On a refrigerator's roof two thin side sheets flank the machine space. At the rear they need a tie to each other and to the roof. Datum: the middle of the roof, at the level of its threads' heads.

- The side sheets are 276.5 mm high. Their rear returns, 20 mm wide, have screw holes at x = ±382, at heights of 241.5 and 261.5 mm; the screws come from behind.
- Roof threads: M4 at x = ±100, 15.2 mm in front of the returns' inner faces.
- Each side sheet has a foot of its own, held to the roof by three M4 screws at x = ±373.
- An insulated box, 602.6 mm wide and 273.3 mm high with its sheet cover, stands in the middle of the roof's width. It ends 22.4 mm in front of the returns' inner faces.
- Someone who moves the cabinet may push sideways on the top edge with 200 N.
- The mains cord, 6.3 mm thick, leaves at either lower corner, and the warm air of a 120 mm fan must get out at the rear.
- Width between the outer faces: 787 mm. Indoors, facing a wall.
- 1,500 a year.

A full rear wall would tie the sheets best but trap cord and air. So I keep the metal where the forces run: a 1 mm galvanised sheet, 783 mm wide, full height in the middle, with its lower ends cut away on a slant. Each end keeps 50 mm at the top, where the two screws of a side sheet go into clinch nuts.

The two openings measure about 0.067 m². Clear of the box and the returns, about 0.027 m² of that lies open straight to the rear, still over twice the fan's bore. The cord passes through either opening.

A foot, 240 x 22 mm, takes the two roof screws, 200 mm apart, and clears the box's top edge by only 0.4 mm as it is lowered. A push of 200 N at the top edge, 276 mm up, would pull one of them with about 200 x 276 / 200 = 276 N if the foot stood alone. An M4 screw carries that, but the 1 mm foot would bend: 276 N, 11 mm behind the screw's head, makes about 600 MPa in a strip some 30 mm wide. So the side sheets' own roof screws, 746 mm apart, must share the load; they need only 200 x 276 / 746 = 74 N to hold the whole push. A push of 200 N on the first cabinet must show that the foot stays straight; if it does not, 1.5 mm sheet more than halves the stress. An 8 mm flange along the top keeps the long edge straight. Laser and press brake make it in one blank with two bends, and the zinc coat is finish enough towards a wall.

The part in CadQuery (millimetres):

```python
"""Rear brace. Ties the rear returns of the side sheets (cheeks) to each other and to the roof; the cord leaves under its slanted ends.
The origin is in the middle of the width, at the level of the roof threads' heads, but in the plane of the returns' inner faces"""

import cadquery as cq

WIDTH = 787
DEPTH = 1017
DOOR_T, DOOR_GAP = 60, 12
HALF, FRONT = WIDTH / 2, -DOOR_T - DOOR_GAP
BACK = DEPTH + FRONT - 2  # display and lock stand proud
ROOF = 1853
TOP = 2130
SKIN = 0.8
SHEET = 1
LAP = 20
CLEAR = 4.8
CLINCH = {4: 5.4, 6: 8.7}
NUT_HEAD = 0.5
SEAT = ROOF + NUT_HEAD  # what is screwed to the roof stands on the rivet nuts' heads
CHEEK_L = BACK - 4  # the screw heads behind them stay inside the depth
RAIL_X = 382
RAIL_ZS = (TOP - 15, TOP - 35)
BRACE_FOOT, BRACE_SCREWS = (240, 22), [(x, CHEEK_L - 16) for x in (-100, 100)]
FOOT_W = 28
SIDES = (-1, 1)

height, x = TOP - SEAT, HALF - 2
bend = 2 * SHEET  # outside radius; inside radii are one thickness

# Section of bent sheet
part = (
    cq.Workplane("YZ")
    .moveTo(-BRACE_FOOT[1], 0)
    .lineTo(-bend, 0)
    .tangentArcPoint((0, bend), relative=False)
    .lineTo(0, height - bend)
    .tangentArcPoint((-bend, height), relative=False)
    .lineTo(-8, height)
    .lineTo(-8, height - SHEET)
    .lineTo(-bend, height - SHEET)
    .tangentArcPoint((-SHEET, height - bend), relative=False)
    .lineTo(-SHEET, bend)
    .tangentArcPoint((-bend, SHEET), relative=False)
    .lineTo(-BRACE_FOOT[1], SHEET)
    .close()
    .extrude(x, both=True)
)

# Slanted ends
end = (
    cq.Workplane("XZ")
    .polyline([(BRACE_FOOT[0] / 2, 0), (x, 0), (x, height - 50), (BRACE_FOOT[0] / 2, LAP)])
    .close()
    .extrude(FOOT_W, both=True)
)
part = part.cut(end).cut(end.mirror("YZ"))

# Clinch holes to the cheeks' returns
part = part.cut(
    cq.Workplane("XZ")
    .pushPoints([(side * RAIL_X, z - SEAT) for side in SIDES for z in RAIL_ZS])
    .circle(CLINCH[4] / 2)
    .extrude(SHEET)
)

# Screw holes in the foot
part = part.cut(
    cq.Workplane("XY", origin=(0, SKIN - CHEEK_L, 0))
    .pushPoints(BRACE_SCREWS)
    .circle(CLEAR / 2)
    .extrude(SHEET)
)

result = part
```
